- Four of these carry a motorcycle stand and are the pivot on which it lifts.
- Axle: 10 mm steel, greased, 37.5 mm above the floor.
- Along the axle there is 28.6 mm between a steel bracket and an 18 mm washer; the wheel turns between them.
- Load: 740 N each when parked, and up to 1,970 N in a proof lift if the neighbour hangs over a dip. Rolls a metre or so at walking pace under part of this.
- Concrete and asphalt with grit, oil, water and chain cleaner.
- The frame may lean slightly sideways, so the floor is not always square to the wheel.
- 80,000 a year.

Short, slow rolling needs no bearing: a plain greased bore is enough. At 1,970 N it sees 1,970 / (10 x 28) = 7.0 MPa. I mould the wheel in PA6 with 30% glass, which is stiff and stands oil.

The diameter is 75 mm. A solid wheel would sink and warp in cooling, so a 5 mm rim and a 20 mm hub are joined by a 3 mm web, with three thin ribs on each side. The hub is 28 mm wide and the rim 27 mm, so only the hub rubs on its neighbours, with 0.3 mm free at each face.

The tread falls 0.7 mm from its middle to each edge. The wheel then rolls near its centre when the floor is not square to it, and the two mould halves release. The inside faces have 1 degree of draft. The bore is 10.3 mm and straight, because it is drilled after moulding; the same cut removes the gate.

The part in FreeCAD (millimetres):

```python
"""Wheel."""

import FreeCAD as App
import Part
from FreeCAD import Vector
from math import asin, cos, pi, radians, sin, tan

WHEEL_D, WHEEL_W, WHEEL_BORE = 75, 27, 10.3
RIM_T, RIM_EDGE = 5, 1  # a rim of 6 would sink in the mould
CROWN = 0.7  # of the tread
HUB_D, HUB_W = 20, 28
WEB_T, WEB_FILLET = 3, 1
RIBS, RIB_T, RIB_H = 3, 2.2, 4
DRAFT = 1

slope = tan(radians(DRAFT))
bore, hub, rim, tread = WHEEL_BORE / 2, HUB_D / 2, WHEEL_D / 2 - RIM_T, WHEEL_D / 2
web, side = WEB_T / 2, WHEEL_W / 2
crown_r = (CROWN**2 + side**2) / (2 * CROWN)
crown_angle = asin((side - RIM_EDGE) / (crown_r - RIM_EDGE))  # where the tread meets the rounded edge
edge_x = tread - crown_r + (crown_r - RIM_EDGE) * cos(crown_angle)

origin, axis = Vector(0, 0, 0), Vector(0, 0, 1)


def arc(x, z, r, start, end):
    """Arc in the XZ plane about (x, z), angles in radians."""
    angles = (start, (start + end) / 2, end)
    return Part.Arc(*[Vector(x + r * cos(a), 0, z + r * sin(a)) for a in angles]).toShape()


# upper half of the section, from the middle of the tread to the bore
profile = Part.makePolygon([
    Vector(edge_x, 0, side),
    Vector(rim, 0, side),
    Vector(rim - slope * side, 0, web),
    Vector(hub + slope * side, 0, web),
    Vector(hub, 0, HUB_W / 2),
    Vector(bore, 0, HUB_W / 2),
])
upper = [
    arc(tread - crown_r, 0, crown_r, 0, crown_angle),
    arc(edge_x, side - RIM_EDGE, RIM_EDGE, crown_angle, pi / 2),
] + profile.Edges
lower = [e.mirror(origin, axis) for e in upper]
bore_line = Part.makeLine(Vector(bore, 0, -HUB_W / 2), Vector(bore, 0, HUB_W / 2))
section = Part.Face(Part.Wire(upper[::-1] + lower + [bore_line]))
wheel = section.revolve(origin, axis, 360)

web_corners = [e for e in wheel.Edges if abs(abs(e.CenterOfMass.z) - web) < 1e-4]
wheel = wheel.makeFillet(WEB_FILLET, web_corners)

# each rib stands out on both sides of the web, its ends inside the hub and the rim
rib_l = rim - hub + RIM_T / 2
rib_x = (bore + tread) / 2 - rib_l / 2
rib_top = web + RIB_H
foot_y, top_y = RIB_T / 2, RIB_T / 2 - slope * rib_top
rib_section = Part.makePolygon([
    Vector(rib_x, foot_y, 0),
    Vector(rib_x, top_y, rib_top),
    Vector(rib_x, -top_y, rib_top),
    Vector(rib_x, -foot_y, 0),
    Vector(rib_x, -top_y, -rib_top),
    Vector(rib_x, top_y, -rib_top),
    Vector(rib_x, foot_y, 0),
])
rib = Part.Face(rib_section).extrude(Vector(rib_l, 0, 0))
ribs = [rib.rotated(origin, axis, i * 360 / RIBS) for i in range(RIBS)]

result = wheel.multiFuse(ribs)
Part.show(result)
```
